- This housing closes the back of a servo motor, holds its brake and carries its encoder. 3,000 are needed a year.
- Datum: front joint face z = 0, z rearward, on the shaft's axis. Angles count from the side on which the brake receptacle lies, over the top.
- In front: the rear bracket, a cross 176 mm over its arms, which are 113 mm wide, round a 173 mm middle. This housing keeps to that outline, as a key reaches the motor's mounting screws along the hollow corners. The bracket has a 164 mm spigot, 6 mm high, with an O-ring. Two M8 heads stand 9.6 mm proud at radius 92.5, at 150° and 330°.
- Four M8 x 80 screws pass forward at radius 92.5, at 30°, 120°, 210° and 300°. They need 29.5 mm for the next housing and about 17 mm of thread.
- Brake magnet: 156 mm across, back face at z = 38.5, three M8 threads at radius 70, at 30°, 150° and 270°. Their screws reach the inside, so each has a bonded sealing washer under its head, 14 mm across and 1 mm thick.
- Encoder: 83 mm square, face at z = 50.5, 50 mm spigot with an O-ring, four M4 at radius 45.
- Brake receptacle: on top at z = 22.5, 42.5 mm aside and 88.8 above the axis, four M2.5 on an 18 mm square.
- Brake torque 63 N m at the lining's least friction of 0.40, and more in proportion where it grips better; coolant outside.

One casting does the three jobs, so brake and cover come off together. It is gravity die-cast in A356, since a heavy encoder seat sits on a thin-walled cup and has to be fed while it freezes.

The back wall is cast 8 mm thick, because the rim is fed through it. A 156 mm recess, 3 mm deep, is then bored into it. This leaves 5 mm and centres the magnet. Bosses 3 mm high bring the metal under the magnet's screws back to 8 mm.

Where the encoder's screws enter, the metal is 12 mm thick, so their M4 threads end blind and the inside stays sealed.

The long screws sit at z = 32. After a 1.6 mm washer and the 29.5 mm housing, 16.9 mm of thread are engaged. Two windows, 13 mm high, clear the heads on the joint face.

The bores that O-rings enter have a 20° lead-in, 1.5 mm long.

The model, in CadQuery:

```python
"""Brake cover."""

from math import cos, radians, sin, tan
import cadquery as cq

SQUARE, ARM_W, WAIST_D = 176, 113, 173
ARM_R = 2
CAST_NOTCH_R = 5
TIE_R, TIE_HOLE, TIE_ROOM, WINDOW_ROOM = 92.5, 9, 8.8, 8
TIE_ANGLES, BRACKET_ANGLES, FREE_ANGLES = (30, 120, 210, 300), (150, 330), (60, 240)
SPIGOT_D = 164
RECESS_H = 6.5
SEAL_LEAD, SEAL_LEAD_ANGLE = 1.5, 20  # ISO 3601-2 lead-in of the bores that O-rings enter
DRAFT = 1.2
CORE_DRAFT = 2
LEAD = 0.5
STOCK = 1
SPOT_FACE, SPOT_FACE_H = 16, 0.5  # under the M8 washers
ARM_WALL, ARM_POCKET_FROM = 4, 34
PITCH = {2.5: 0.45, 3: 0.5, 4: 0.7, 5: 0.8, 8: 1.25}
TAP_DRILL = {2.5: 2.05, 3: 2.5, 4: 3.3, 5: 4.2, 8: 6.8}
FLANGE_T = 20
CORNER_D = 230
FRAME_X, FRAME_L = FLANGE_T, 135
BRACKET_X, BRACKET_L = FRAME_X + FRAME_L, 29.5
COVER_X, COVER_L, COVER_PAD_H = BRACKET_X + BRACKET_L, 43.5, 7
COVER_SEAT, COVER_WINDOW_L = 32, 13
WINDOW_DRAFT = 3  # the die's halves shut on each other in the windows
BRAKE_SCREW_R, BRAKE_SCREW_ANGLES, BRAKE_BOSS_D, BRAKE_BOSS_H = 70, (30, 150, 270), 18, 3
BRAKE_PLUG_X, BRAKE_PLUG_Y, BRAKE_PAD, BRAKE_PAD_UP = 207, 42.5, 26, 88.8
COVER_WALL, COVER_BORE, COVER_PILOT_H, BRAKE_PORT = 5, 161.5, 3, 16
COVER_DISH_D = 58  # leaves a thick ring under the encoder's seat, through which the riser feeds its corners
COVER_FLOOR = COVER_L - COVER_WALL - COVER_PILOT_H
ENCODER_W = 83
ENCODER_CORNER_D = 101
ENCODER_SCREW_R = 45
BASE_ANGLES = (45, 135, 225, 315)
BASE_THREAD = 8.2
BASE_PILOT_D = 50
SMALL_HOLES = 18
SMALL_THREAD = 4.5
YOKE_D = 156


def polar(radius, angle):
    return radius * cos(radians(angle)), radius * sin(radians(angle))


def around(radius, angles, z=0):
    """Places on a circle."""
    return [(*polar(radius, a), z) for a in angles]


def lean(height, angle=CORE_DRAFT):
    return height * tan(radians(angle))


def outline(*corners):
    """A polygon; a third number rounds that corner."""
    shape = cq.Sketch().polygon([c[:2] for c in (*corners, corners[0])])
    for x, y, radius in (c for c in corners if len(c) == 3):
        shape = shape.vertices(cq.selectors.NearestToPointSelector((x, y, 0))).fillet(radius).reset()
    return shape


def turned(*corners):
    """A round piece from half its section, as (radius, z)."""
    return cq.Workplane("XZ").placeSketch(outline(*corners)).revolve(360, (0, 0, 0), (0, 1, 0))


def drafted(sketch, z0, z1, angle=DRAFT):
    """The sketch drawn from z0 to z1, narrowing as it goes."""
    solid = cq.Workplane("XY").placeSketch(sketch).extrude(abs(z1 - z0), taper=angle)
    if z1 < z0:
        solid = solid.mirror("XY")
    return solid.translate((0, 0, z0))


def cone(diameter, z0, z1, angle=CORE_DRAFT):
    """A boss or core pin that has this diameter at z0 and narrows toward z1."""
    return turned((0, z0), (diameter / 2, z0), (diameter / 2 - lean(abs(z1 - z0), angle), z1), (0, z1))


def drill_depth(size, depth):
    return depth + 1.6 * PITCH[size]


def tapped(size, depth):
    """A blind tapped hole down from z = 0, with its drilled end."""
    core, end = TAP_DRILL[size] / 2, drill_depth(size, depth)
    return turned((0, 1), (size / 2, 1), (size / 2, -depth), (core, -depth), (core, -end), (0, -end - core * tan(radians(20))))


def recess(diameter, z, depth):
    """From a joint face at z down a bore with a lead-in; a negative depth goes forward."""
    way = 1 if depth > 0 else -1
    return [(diameter / 2 + LEAD, z), (diameter / 2, z + way * LEAD), (diameter / 2, z + depth)]


def seal_recess(diameter, z, depth):
    """The same with the long, flat lead-in that an O-ring needs."""
    way = 1 if depth > 0 else -1
    return [(diameter / 2 + lean(SEAL_LEAD, SEAL_LEAD_ANGLE), z), (diameter / 2, z + way * SEAL_LEAD), (diameter / 2, z + depth)]


def housing_outline(notch_radius, inset=0):
    """The cross of the housing; its hollow corners let a key reach the mounting screws."""
    length, width = SQUARE - 2 * inset, ARM_W - 2 * inset
    return (
        cq.Sketch()
        .rect(length, width)
        .rect(width, length)
        .circle(WAIST_D / 2 - inset)
        .clean()
        .vertices("not(<X or >X or <Y or >Y)")
        .fillet(notch_radius + inset)
        .reset()
        .vertices("<X or >X or <Y or >Y")
        .fillet(ARM_R - inset)
        .reset()
    )


def housing_block(z0, z1, angle):
    """The housing's cross from z0 up to z1, narrowing as it goes."""
    foot = housing_outline(CAST_NOTCH_R)
    head = housing_outline(CAST_NOTCH_R, lean(z1 - z0, angle))
    return (
        cq.Workplane("XY")
        .placeSketch(foot.moved(cq.Location((0, 0, z0))), head.moved(cq.Location((0, 0, z1))))
        .loft(ruled=True)
    )


def in_arm(piece, angle):
    """A piece drawn for the arm at 30 degrees, moved to the arm at this angle."""
    if angle % 90 == 30:
        return piece.rotate((0, 0, 0), (0, 0, 1), angle - 30)
    return piece.mirror("XZ").rotate((0, 0, 0), (0, 0, 1), angle + 30)


def head_room(room=TIE_ROOM):
    """Room for a housing screw's head, open to the whole corner of its arm."""
    x, y = polar(TIE_R, 30)
    far = SQUARE / 2 + 10
    return outline((x - room, y - room, TIE_ROOM - 1), (far, y - room), (far, ARM_W / 2 + 5), (x - room, ARM_W / 2 + 5))


def arm_pocket():
    """Cores out an arm that carries no screw."""
    length, width = 30, ARM_W / 2 - ARM_WALL - ARM_POCKET_FROM
    return (
        cq.Sketch()
        .push([(SQUARE / 2 - ARM_WALL - length / 2, ARM_W / 2 - ARM_WALL - width / 2)])
        .rect(length, width)
        .reset()
        .circle(SPIGOT_D / 2 + ARM_WALL - 1, mode="s")
        .reset()
        .vertices()
        .fillet(3)
        .reset()
    )


def on_top(up, x, z):
    """A place on the upper side of a housing piece, its z pointing up."""
    return cq.Plane(origin=(x, up, z), xDir=(0, 0, 1), normal=(0, 1, 0)).location


def corners(spacing):
    return [(x * spacing / 2, y * spacing / 2) for x in (-1, 1) for y in (-1, 1)]


def cover_room():
    """The back wall is cast thick, as it feeds the rim; the brake's seat is then bored out of it."""
    top, mouth = COVER_L + COVER_PAD_H + STOCK, SPIGOT_D / 2 - STOCK
    return turned((0, -STOCK), (mouth, -STOCK), (COVER_BORE / 2, RECESS_H),
                  (COVER_BORE / 2 - lean(COVER_FLOOR - RECESS_H), COVER_FLOOR, 1.5),
                  (COVER_DISH_D / 2, COVER_FLOOR), (COVER_DISH_D / 2 - 1, COVER_L + 2, 1.5), (BASE_PILOT_D / 2 - STOCK, COVER_L + 2),
                  (BASE_PILOT_D / 2 - STOCK - 0.3, top), (0, top))


plug_place = on_top(BRAKE_PAD_UP, BRAKE_PLUG_Y, BRAKE_PLUG_X - COVER_X)


def cast_brake_cover():
    wall, top = COVER_L - COVER_WALL, COVER_L + COVER_PAD_H + STOCK
    cover = housing_block(-STOCK, COVER_L, 1)
    encoder_seat = drafted(cq.Sketch().rect(ENCODER_W, ENCODER_W), COVER_L, top, CORE_DRAFT)
    cover = cover.union(encoder_seat.intersect(cone(ENCODER_CORNER_D, COVER_L, top)))
    for place in around(BRAKE_SCREW_R, BRAKE_SCREW_ANGLES):
        cover = cover.union(cone(BRAKE_BOSS_D, COVER_L, COVER_L + BRAKE_BOSS_H + STOCK, 5).translate(place))
    pad = cq.Sketch().rect(BRAKE_PAD + 0.4, BRAKE_PAD + 0.4).vertices().fillet(2.5).reset()
    cover = cover.union(cq.Workplane(obj=drafted(pad, -2.4, STOCK, 5).val().moved(plug_place)))
    cover = cover.cut(cover_room())
    for angle in TIE_ANGLES:
        cover = cover.cut(in_arm(drafted(head_room(), COVER_L, COVER_SEAT + SPOT_FACE_H, CORE_DRAFT), angle))
    for angle in BRACKET_ANGLES:  # windows over the bracket's screws
        cover = cover.cut(in_arm(drafted(head_room(WINDOW_ROOM), -STOCK, COVER_WINDOW_L, WINDOW_DRAFT), angle))
    pocket = drafted(arm_pocket(), -STOCK, COVER_SEAT, CORE_DRAFT).faces(">Z").edges().fillet(1.5)
    cover = cover.cut(in_arm(pocket, FREE_ANGLES[1]))
    for place in around(TIE_R, TIE_ANGLES):
        pin = cone(TIE_HOLE + 2 * lean(COVER_SEAT + STOCK, DRAFT), -STOCK, COVER_SEAT + SPOT_FACE_H, DRAFT)
        cover = cover.cut(pin.translate(place))
    for place in around(TIE_R - 0.5, BRACKET_ANGLES):
        cover = cover.cut(cone(TIE_HOLE, COVER_WINDOW_L, wall).translate(place))
    for place in around(BRAKE_SCREW_R, BRAKE_SCREW_ANGLES):
        cover = cover.cut(cone(TIE_HOLE - 2 * STOCK, COVER_FLOOR, COVER_L + BRAKE_BOSS_H + STOCK).translate(place))
    # the way from the brake's receptacle down into the cover
    port = cone(BRAKE_PORT, STOCK, -29, 1.2)
    return cover.cut(cq.Workplane(obj=port.val().moved(plug_place)))


far, wall, top = CORNER_D, COVER_L - COVER_WALL, COVER_L + COVER_PAD_H
cover = cast_brake_cover().cut(
    turned((far, 0), *seal_recess(SPIGOT_D, 0, RECESS_H), (YOKE_D / 2 + LEAD, RECESS_H), *recess(YOKE_D, wall - COVER_PILOT_H, COVER_PILOT_H),
           (BASE_PILOT_D / 2, wall), *seal_recess(BASE_PILOT_D, top, -2)[::-1], (far, top), (far, top + 5), (0, top + 5), (0, -5), (far, -5))
)
for place in around(ENCODER_SCREW_R, BASE_ANGLES, top):
    cover = cover.cut(tapped(4, BASE_THREAD).translate(place))
cover = cover.cut(
    cq.Workplane("XY", origin=(0, 0, COVER_SEAT)).pushPoints([polar(TIE_R, a) for a in TIE_ANGLES]).circle(SPOT_FACE / 2).extrude(COVER_L)
)
brake_screws = cq.Workplane("XY", origin=(0, 0, COVER_L + BRAKE_BOSS_H)).pushPoints([polar(BRAKE_SCREW_R, a) for a in BRAKE_SCREW_ANGLES])
cover = cover.cut(brake_screws.circle(BRAKE_BOSS_D / 2 + 1).extrude(2 * STOCK, combine=False))
brake_screws = cq.Workplane("XY", origin=(0, 0, COVER_L + BRAKE_BOSS_H)).pushPoints([polar(BRAKE_SCREW_R, a) for a in BRAKE_SCREW_ANGLES])
cover = cover.cut(brake_screws.circle(TIE_HOLE / 2).extrude(-(BRAKE_BOSS_H + COVER_WALL), combine=False))
cover = cover.cut(cq.Workplane(cq.Plane(plug_place)).rect(2 * BRAKE_PAD, 2 * BRAKE_PAD).extrude(5 * STOCK))
for x, y in corners(SMALL_HOLES):
    hole = tapped(2.5, SMALL_THREAD).val().moved(plug_place * cq.Location((x, y, 0)))
    cover = cover.cut(cq.Workplane(obj=hole))

result = cover
```
